Two hundred side covers a year are needed for the carriages of a laser cutting gantry, to keep spatter and dust off the connectors and guides beneath. From the middle of the carriage flank's lower edge, u along the travel and v up, the flank is 300 mm long and 20 high, with M4 threads at u = 0 and ±130, v = 10, and an M6 port at u = -95, v = 9 for an oil fitting whose 12 mm thread passes through the cover and needs at least 8 mm in the flank. The stone lies at v = -110 and needs 10 mm of clearance for offcuts, folding covers begin 2 mm beyond each end of the flank, a cable chain runs 14 mm outside it, and the carriage is stopped at up to 5 g.

This is a flat shield with hardly any load: about 0.28 kg, so 14 N at 5 g. I cut it by laser from 3 mm 5052 sheet and anodise it; with no bend it needs no tool.

It is 300 mm long, flush with the flank, and 116 mm high. The top edge meets the top of the carriage, and the lower one stops 14 mm above the stone, more than the 10 asked. Below the flank 96 mm hang free, which 3 mm sheet carries without a stiffening fold. The same 3 mm leaves the oil fitting 9 mm of thread in the flank.

Three 4.5 mm holes take the M4 screws. The oil fitting passes a 6.6 mm hole and seats on the outer face, so it can be removed with the cover in place. The corners are rounded to 1.5 mm for the hands that take it off.

CAD program (build123d, mm):

```python
"""Right skirt."""

from collections import namedtuple
from build123d import *

UP = (0, 0, 1)
HANGS = (Align.CENTER, Align.CENTER, Align.MAX)
CLEAR = {3: 3.4, 4: 4.5, 5: 5.5, 6: 6.6, 8: 9}  # ISO 273 medium
SINK = {3: 6, 4: 8, 5: 9.5, 6: 11, 8: 15}  # counterbores for ISO 4762


def grid(xs, ys, zs):
    return [(x, y, z) for x in xs for y in ys for z in zs]


def row(pitch, count, middle=0):
    return [middle + pitch * (k - (count - 1) / 2) for k in range(count)]


Guide = namedtuple("Guide", "size length high waist pitch holes screw hole head sink total gap wide long body along across thread")
Y_GUIDE = Guide(20, 990, 17.5, 14.6, 60, 17, 5, 6, 9.5, 8.5, 30, 4.6, 44, 77.5, 50.5, 36, 32, 6)  # profile rail 20
BED_SEAT = 80
Y_DECK = BED_SEAT + Y_GUIDE.total
Y_CARRIAGE_L, Y_CARRIAGE_T, SKIRT_T, SKIRT_GAP, SKIRT_SCREWS = 300, 20, 3, 14, row(130, 3)
OIL_Y, OIL_Z = -95, 9  # oil fitting in the carriage's flank


def facing(points, out):
    return [Location(Plane(origin=p, z_dir=out)) for p in points]


def drilled(points, out, d, depth):
    with Locations(*facing(points, out)):
        Cylinder(d / 2, depth, align=HANGS, mode=Mode.SUBTRACT)


def cleared(points, out, m, depth, grip=None):
    """Clearance holes; with grip they are counterbored so that this much stays under the head."""
    drilled(points, out, CLEAR[m], depth)
    if grip:
        drilled(points, out, SINK[m], depth - grip)


def make_left_skirt():
    with BuildPart() as skirt:
        with BuildSketch():
            with Locations((0, Y_CARRIAGE_T)):
                RectangleRounded(Y_CARRIAGE_L, Y_DECK + Y_CARRIAGE_T - SKIRT_GAP, 1.5, align=(Align.CENTER, Align.MAX))
        extrude(amount=SKIRT_T)
        cleared(grid(SKIRT_SCREWS, [Y_CARRIAGE_T / 2], [SKIRT_T]), UP, 4, SKIRT_T)
    return skirt.part


with BuildPart() as skirt:
    add(make_left_skirt())
    cleared([(OIL_Y, OIL_Z, SKIRT_T)], UP, 6, SKIRT_T)

result = skirt.part
```
